- Sets how firmly a pedal's jaw grips. The rider turns it to draw a nut along inside the jaw.
- Datum: the outer face of the jaw's tail, 2.2 mm thick, with a 4.5 mm hole.
- A ridge 0.3 mm high runs up and down that face, past the hole on both sides, so that the setting can click.
- Nut: M4 thread. Its far face moves between 7.6 and 11.2 mm inside the datum and must not run off the screw.
- Springs pull the nut inward, away from the tail, with up to about 200 N.
- Turned with a pocket tool, outdoors, with mud about.
- It must not drift through vibration.
- Quantity: 120,000 a year, two for each pedal.

The springs always pull the head onto the tail, so the head itself can do the locking. Under it stands a square, 4.2 mm across flats and 0.4 mm high. Its corners reach past the 4.5 mm hole and ride over the ridge four times a turn. With a 0.7 mm pitch, the 3.6 mm of travel gives about 20 clicks.

The button head is 7.8 mm across and 2.8 mm high, with a 3 mm hexagon socket 1.7 mm deep, a size that riders carry.

The screw is 12 mm long under the head. After the nut is on, the thread beyond 11.2 mm is pinched to an oval 4.6 mm wide, which stops the nut exactly at the loose end.

It is cold-headed from 23MnB4 and thread-rolled. Head and shank are hardened for the clicks, but the tip stays soft so that it can be pinched. Zinc plating finishes it.

The part in FreeCAD (millimetres):

```python
"""Tension screw. The springs pull its head onto the jaw's tail; its tip is staked after fitting and keeps it in the nut plate."""

import math

import FreeCAD as App
import Part
from FreeCAD import Vector

KEY_PLAY = 0.05  # in every hexagon socket
SCREW_D = 4
BEAD_H = 0.3  # a bead down the tail, over which the tension screw clicks
BUTTON_D = 7.8
BUTTON_H = 2.8
CLICK_AF, CLICK_D, CLICK_H = 4.2, 5.8, BEAD_H + 0.1  # a square under the head, whose corners ride the bead
BUTTON = [(-BUTTON_H, 0, 0), (-BUTTON_H, 2.2, 0), (-2, 3.4, 2.5), (-0.9, BUTTON_D / 2, 0.3),
          (-CLICK_H, BUTTON_D / 2, 0.2), (-CLICK_H, CLICK_D / 2, 0), (0, CLICK_D / 2, 0), (0, SCREW_D / 2, 0)]
ADJUST_L, BUTTON_KEY, KEY_DEPTH = 12, 3 + KEY_PLAY, 1.7  # 3 mm hexagon key, ISO 2936
STAKE_AT, STAKE_W = 11.2, 4.6  # the last turn of its thread is pinched oval


def rounded(corners):
    """The face inside an outline."""
    points = [Vector(x, y, 0) for x, y, _ in corners]
    edges = []
    first = last = None
    for i, (_, _, radius) in enumerate(corners):
        point = points[i]
        start = end = point
        arc = None
        if radius:
            back = (points[i - 1] - point).normalize()
            ahead = (points[(i + 1) % len(points)] - point).normalize()
            half = back.getAngle(ahead) / 2
            inward = (back + ahead).normalize()
            start = point + back * (radius / math.tan(half))
            end = point + ahead * (radius / math.tan(half))
            middle = point + inward * (radius / math.sin(half) - radius)
            arc = Part.Arc(start, middle, end).toShape()
        if last is None:
            first = start
        else:
            edges.append(Part.LineSegment(last, start).toShape())
        if arc:
            edges.append(arc)
        last = end
    edges.append(Part.LineSegment(last, first).toShape())
    return Part.Face(Part.Wire(edges))


def turned(corners):
    """An outline revolved about the x axis."""
    return rounded(corners).revolve(Vector(0, 0, 0), Vector(1, 0, 0), 360)


screw = turned(BUTTON + [(STAKE_AT, SCREW_D / 2, 0), (STAKE_AT, 0, 0)])

oval = Part.Ellipse(
    Vector(STAKE_AT, STAKE_W / 2, 0),
    Vector(STAKE_AT, 0, SCREW_D**2 / STAKE_W / 2),
    Vector(STAKE_AT, 0, 0),
)
stake = Part.Face(Part.Wire([oval.toShape()])).extrude(Vector(ADJUST_L - STAKE_AT, 0, 0))

square = Part.makeBox(CLICK_H, CLICK_AF, CLICK_AF, Vector(-CLICK_H, -CLICK_AF / 2, -CLICK_AF / 2))
around_square = Part.makeCylinder(BUTTON_D / 2, CLICK_H, Vector(-CLICK_H, 0, 0), Vector(1, 0, 0)).cut(square)

key_r = BUTTON_KEY / 2 / math.cos(math.radians(30))
hexagon = [
    Vector(-BUTTON_H, key_r * math.cos(math.radians(a)), key_r * math.sin(math.radians(a)))
    for a in range(0, 360, 60)
]
socket = Part.Face(Part.makePolygon(hexagon + hexagon[:1])).extrude(Vector(KEY_DEPTH, 0, 0))

result = screw.fuse(stake).cut(around_square).cut(socket).removeSplitter()
Part.show(result)
```
